The oil tank of a boat's 12 V trim-tab unit holds 0.52 L of transmission fluid under the pump and hangs the whole unit, 3.15 kg filled, in a wall bracket through slams of 10 g down and 3 g up, in salty damp. From its rear face, middle and top edge: the bracket's two facing grooves are 103 mm across, 4 mm wide at the top and 1.4 mm 71 mm down; a deck 135.7 × 91 mm, with a 90° notch 12.5 mm deep in its rear for the wires, starts 1.8 mm forward and stops 1.8 mm down over a 2 mm gasket, with ST3.5 × 16 screws 26 and 115 mm forward, 40.5 mm either side; and a 20 mm strainer, 88.5 mm forward and 11 mm aside, reaches 65.5 mm down. The helm wires pass down the middle of the rear, low and full levels (24 and 14 mm down) must show at the front, and 5,000 are made a year.

The bracket's grooves narrow downwards, and so does a moulding that draws straight out of its cavity. The flanges therefore taper from 4 to 1.4 mm and need no slides. Caps 2.5 mm thick at their tops rest on the bracket and take the slam, 3.15 × 10 × 9.81 = 309 N. On the rebound only the wedged flanges hold, which needs a test.

PA6-GF30 is stiff, withstands the oil and, left uncoloured, passes some light. A strip in the front wall is thinned to 1.8 mm from outside. It narrows at the low and full levels, and it runs out at the foot so that it draws.

The floor is 3 mm thick, which leaves 2.5 mm under the strainer. Four bosses take the deck's screws and are cored from below, so no thick column sinks or cools slowly. Small pads stand 1.6 mm above the gasket's ledge and stop the deck there, which squeezes the 2 mm rubber by a fifth. A V-shaped channel in the rear takes the wires.

The part in build123d (millimetres):

```python
"""Reservoir. x runs forward and z up; the origin is at the underside, 70.5 mm forward of the rear face's top edge and 71 mm below it."""

from math import radians, sqrt, tan
from build123d import *

DRAFT, WALL = 1, 3
TANK_H, TANK_REAR, TANK_FRONT, TANK_HALF, TANK_R, TANK_DRAFT = 71, -70.5, 68, 46.5, 9, 1.5
RIM_H, RIM_OUT, RIM_WALL = 6, 1.5, 1.5
CHANNEL_APEX, CHANNEL_R, CHANNEL_MOUTH_R, NOTCH_MOUTH_R = -55.5, 6, 8, 1.5
FLANGE_HALF, FLANGE_T, FLANGE_DRAFT, CAP_L, CAP_T = 51.5, 4, 0.6, 26, 2.5
LEDGE_Z = 67.6
GASKET_GAP = 1.6
GASKET_W = 3
PAD_W = 3.4
ROOM_DRAFT = 0.6
SIGHT_WALL, SIGHT_STEPS = 1.8, [(47, 22), (57, 15), (63, 8)]  # (top, width) of a thin strip in the front, whose shoulders mark low and full
TANK_BOSS_D, TANK_PILOT_DEPTH, BOSS_CORE_D = 9.4, 20, 6
PILOT_D = 2.8
DECK_END = 67
DECK_HALF = 45.5
DECK_R = 8
PLAY = 0.3
SCREW_X = 44.5
SCREW_Y = 40.5
UP = (Align.CENTER, Align.CENTER, Align.MIN)
DOWN = (Align.CENTER, Align.CENTER, Align.MAX)
DECK_SCREWS = [(x, y) for x in (-SCREW_X, SCREW_X) for y in (-SCREW_Y, SCREW_Y)]


def slope(height, angle=DRAFT):
    return height * tan(radians(angle))


def above(z):
    return Plane.XY.offset(z)


def below(z):
    return Plane((0, 0, z), x_dir=(1, 0, 0), z_dir=(0, 0, -1))


def plan(rear, front, half, radius, mouth=CHANNEL_MOUTH_R):
    """The rounded outline of the tank or the deck, with the 90 degree wire channel in its rear."""
    inset = rear - TANK_REAR
    apex = CHANNEL_APEX + inset * sqrt(2)
    with BuildSketch(mode=Mode.PRIVATE) as outline:
        with Locations(((rear + front) / 2, 0)):
            RectangleRounded(front - rear, 2 * half, radius)
        if mouth:
            Polygon((apex, 0), (apex - 20, 20), (apex - 20, -20), align=None, mode=Mode.SUBTRACT)
            fillet([v for v in outline.vertices() if abs(abs(v.Y) - apex + rear) < 0.01], mouth)
            fillet([v for v in outline.vertices() if abs(v.Y) < 0.01], CHANNEL_R + inset)
    return outline.sketch


def deck_plan(inset=0, mouth=NOTCH_MOUTH_R):
    return plan(TANK_REAR + RIM_WALL + PLAY + inset, DECK_END - inset, DECK_HALF - inset, DECK_R - inset, mouth)


def make_tank_room():
    """The oil space and the rebate that takes the deck"""
    with BuildPart(mode=Mode.PRIVATE) as room:
        with BuildSketch(below(LEDGE_Z)):
            add(deck_plan(GASKET_W - PLAY, CHANNEL_MOUTH_R - WALL))
        extrude(amount=LEDGE_Z - WALL, taper=ROOM_DRAFT)
        fillet(room.edges().group_by(Axis.Z)[0], 1)
        with BuildSketch(above(0)):
            with Locations(*DECK_SCREWS):
                Circle(TANK_BOSS_D / 2 + slope(LEDGE_Z, 0.5))
            with Locations((0, TANK_HALF - WALL), (0, WALL - TANK_HALF)):
                Rectangle(2.4, 8)  # ribs
        extrude(amount=LEDGE_Z, taper=0.5, mode=Mode.SUBTRACT)
        with BuildSketch(below(TANK_H)):
            add(deck_plan(-PLAY))
        extrude(amount=TANK_H - LEDGE_Z, taper=DRAFT)
        with Locations(above(LEDGE_Z)):
            with Locations(*DECK_SCREWS):
                Cone(PILOT_D / 2 - 0.18, PILOT_D / 2, TANK_PILOT_DEPTH, align=DOWN)
            with GridLocations(2 * SCREW_X, 2 * DECK_HALF, 2, 2):
                Box(PAD_W, 4, GASKET_GAP, align=UP, mode=Mode.SUBTRACT)  # pads that limit the gasket's squeeze
    return room.part


with BuildPart() as tank:
    with BuildSketch(below(TANK_H)):
        add(plan(TANK_REAR, TANK_FRONT, TANK_HALF, TANK_R))
    extrude(amount=TANK_H, taper=TANK_DRAFT)
    fillet(tank.edges().group_by(Axis.Z)[0], 1.5)
    with BuildSketch(below(TANK_H)):
        add(plan(TANK_REAR, TANK_FRONT + RIM_OUT, TANK_HALF + RIM_OUT, TANK_R))
    extrude(amount=RIM_H, taper=TANK_DRAFT)
    for drop in (0, TANK_H):  # flanges, which slide down into the boat's bracket
        lean, taper = slope(drop, TANK_DRAFT), slope(drop, FLANGE_DRAFT)
        with BuildSketch(above(TANK_H - drop)) as flange:
            with Locations((TANK_REAR + lean, FLANGE_HALF - taper)):
                Rectangle(FLANGE_T - lean - taper, 17 - 2 * taper, align=(Align.MIN, Align.MAX))
            fillet(flange.vertices().group_by(Axis.Y)[-1].sort_by(Axis.X)[0], 0.45 * (FLANGE_T - lean - taper))
    mirror(loft(ruled=True), about=Plane.XZ)
    with BuildSketch(below(TANK_H)):  # caps, which rest on the bracket
        root = TANK_REAR + FLANGE_T / 2
        Polygon((root, TANK_HALF - 4), (root + CAP_L, TANK_HALF - 4), (root + CAP_L, TANK_HALF + 1), (TANK_REAR + FLANGE_T + 1, FLANGE_HALF), (root, FLANGE_HALF), align=None)
        mirror(about=Plane.XZ)
    extrude(amount=CAP_T, taper=FLANGE_DRAFT)
    add(make_tank_room(), mode=Mode.SUBTRACT)
    for top, width in SIGHT_STEPS:
        with BuildSketch():
            with Locations((DECK_END + PLAY - GASKET_W - slope(LEDGE_Z, ROOM_DRAFT) + SIGHT_WALL, 0)):
                Rectangle(2 * WALL, width, align=(Align.MIN, Align.CENTER))
        extrude(amount=top, taper=ROOM_DRAFT, mode=Mode.SUBTRACT)
    with Locations(*DECK_SCREWS):  # the bosses are cored from below
        Cone(BOSS_CORE_D / 2, BOSS_CORE_D / 2 - 0.4, LEDGE_Z - TANK_PILOT_DEPTH - WALL, align=UP, mode=Mode.SUBTRACT)

result = tank.part
```
